The lid closes the feedback room at the back of a servo motor and comes off for service.
- Datum: the lid's joint face, rearward positive.
- It meets a casting 113.9 mm square, with corners on a 135.9 mm circle and edges rounded by 8 mm. The opening is 105 mm square with corners on a 128 mm circle, less a 14 mm boss round each screw.
- Four M4×12 socket screws, 100 by 50 mm apart, with heads 7 mm wide and 4 mm high. They need at least 6 mm of thread beyond a 0.8 mm gasket gap.
- A spinning shaft end, 10 mm in diameter, stands 2.2 mm past the joint face on the axis, and the 16 mm nut on it 1.1 mm.
- Up to 30 mm of depth is free.
- Coolant spray, IP65, 100 °C; 1,500 a year.

The shaft end pokes past the joint, so a flat plate won't do: the lid has to be dished. I cast it in A356 in a gravity die, which gives the hollow for nothing and leaves only the gasket face and screw holes to machine.

It is 9 mm deep with a 5 mm hollow, which clears the shaft end by 2.8 mm and leaves a 4 mm wall. The hollow follows the opening below it, so the gasket has the same land on both sides and each screw passes through solid metal.

The screw heads sit in 8 mm counterbores, 4.4 mm deep, just below the surface. With 4.6 mm of metal under each head and the gasket gap, 6.6 mm of the screw is left for the thread. The rim has 1.5 degrees of draft and a 1 mm round on its outer edge.

The part in CadQuery (millimetres):

```python
"""Lid."""

import cadquery as cq
from math import radians, tan

FRAME, CORNER_D = 115, 137
REAR_L = 52
CLEARANCE = {3: 3.4, 4: 4.5, 5: 5.5}
CORE_DRAFT = 3
REAR_DRAFT = 0.6
REAR_EDGE_R = 8
REAR_ROOM = 105
REAR_ROOM_D = 128
LID_T, LID_WALL, LID_EDGE_R, LID_DRAFT = 9, 4, 1, 1.5
LID_SCREWS, LID_BOSS_D, LID_BORE_D, LID_SEAT = (100, 50), 14, 8, 4.6
REAR_SHRINK = 2 * REAR_L * tan(radians(REAR_DRAFT))


def slope(angle):
    return tan(radians(angle))


def grid(width, height):
    return [(x, y) for x in (-width / 2, width / 2) for y in (-height / 2, height / 2)]


def clipped_square(side, corner_d, blend=0):
    outline = cq.Sketch().rect(side, side).circle(corner_d / 2, mode="i")
    if blend:
        outline = outline.vertices().fillet(blend).reset()
    return outline


def rear_mouth(inset=0):
    """The opening of the rear housing with the four bosses of the lid screws, drawn in by inset."""
    return (
        clipped_square(REAR_ROOM - 2 * inset, REAR_ROOM_D - 2 * inset)
        .push([(x + (5 if x > 0 else -5), y) for x, y in grid(*LID_SCREWS)])
        .slot(10, LID_BOSS_D + 2 * inset, mode="s")
        .reset()
        .vertices()
        .fillet(2.2 - inset)
        .reset()
    )


def rear_outline(shrink=REAR_SHRINK):
    """The outline of the rear housing, drawn in by its draft; gasket and lid share that of the open end."""
    return clipped_square(FRAME - shrink, CORNER_D - shrink, REAR_EDGE_R)


def lid_body():
    """The dished lid before it is drilled."""
    depth, lean = LID_T - LID_WALL, 2 * LID_T * slope(LID_DRAFT)
    dish = (
        cq.Workplane("XY")
        .placeSketch(
            rear_mouth(),
            rear_mouth(depth * slope(2 * CORE_DRAFT)).moved(cq.Location((0, 0, depth))),
        )
        .loft(ruled=True)
    )
    return (
        cq.Workplane("XY")
        .placeSketch(
            rear_outline(),
            rear_outline(REAR_SHRINK + lean).moved(cq.Location((0, 0, LID_T))),
        )
        .loft(ruled=True)
        .faces(">Z")
        .edges()
        .fillet(LID_EDGE_R)
        .cut(dish)
        .faces("|Z")
        .faces(">Z[1]")
        .edges()
        .fillet(1.5)
    )


result = (
    lid_body()
    .faces(">Z")
    .workplane(origin=(0, 0, LID_T))
    .pushPoints(grid(*LID_SCREWS))
    .cboreHole(CLEARANCE[4], LID_BORE_D, LID_T - LID_SEAT)
)
```
